The drone's body is two flat plates, each 2 mm thick, that must stay 50 mm apart at eight points. We want the same piece to serve, four per machine, as upright guide posts on the battery tray, so design one part for both jobs.

Each plate and the tray has a 4.5 mm hole for an M4 × 12 screw. The screw passes 2 mm of sheet, or 4 mm at two of the points. On the tray only the lower end is held. There the side of the battery passes 5 mm from the post's axis and must slide by freely. In a hard manoeuvre it leans on each post with 60 N, up to 45 mm above the tray. Between the plates, the nearest neighbour is 14 mm from the axis. Everything gets wet with spray. We need 2,400 a year.

Both jobs want a plain post 50 mm long with an M4 thread in each end. The battery sets the diameter. With its side 5 mm from the axis, an 8 mm post leaves 1 mm to slide past, and still has 2 mm of metal round the thread.

The tray post is a cantilever: 60 N × 45 mm = 2.7 N m at its foot. On an 8 mm section with a 4 mm hole that is about 57 MPa, which is low for 6061-T6.

I saw it from 8 mm bar, so the outside needs no turning, then face and tap both ends on the lathe. Facing sets the 50 mm that keeps the plates parallel. The holes are 15 mm deep with 12 mm of thread, so a screw that enters 10 mm never bottoms. Both ends are alike, with a 0.4 mm chamfer, so it cannot be fitted upside down. Anodising protects it from the spray.

The part in CadQuery (millimetres):

```python
"""Spacer."""

import cadquery as cq

UP = (0, 0, 1)
DOWN = (0, 0, -1)
PITCH = {3: 0.5, 4: 0.7, 5: 0.8, 8: 1.25, 12: 1.75}
STUB_H = 50
SPACER_D = 8


def drilled(body, bores):
    for at, way, d, depth, thread in bores:  # thread: the tapped length, 0 in a plain hole
        plane = cq.Plane(origin=at, xDir=(1, 0, 0), normal=way)
        if thread < depth:
            core_d = d - PITCH[d] if thread else d
            body = body.cut(cq.Workplane(plane).circle(core_d / 2).extrude(depth))
        if thread:
            body = body.cut(cq.Workplane(plane).circle(d / 2).extrude(thread))
    return body


SPACER_BORES = [((0, 0, STUB_H), DOWN, 4, 15, 12), ((0, 0, 0), UP, 4, 15, 12)]


def make_spacer():
    spacer = cq.Workplane("XY").circle(SPACER_D / 2).extrude(STUB_H).edges("%CIRCLE").chamfer(0.4)
    return drilled(spacer, SPACER_BORES)


result = make_spacer()
```
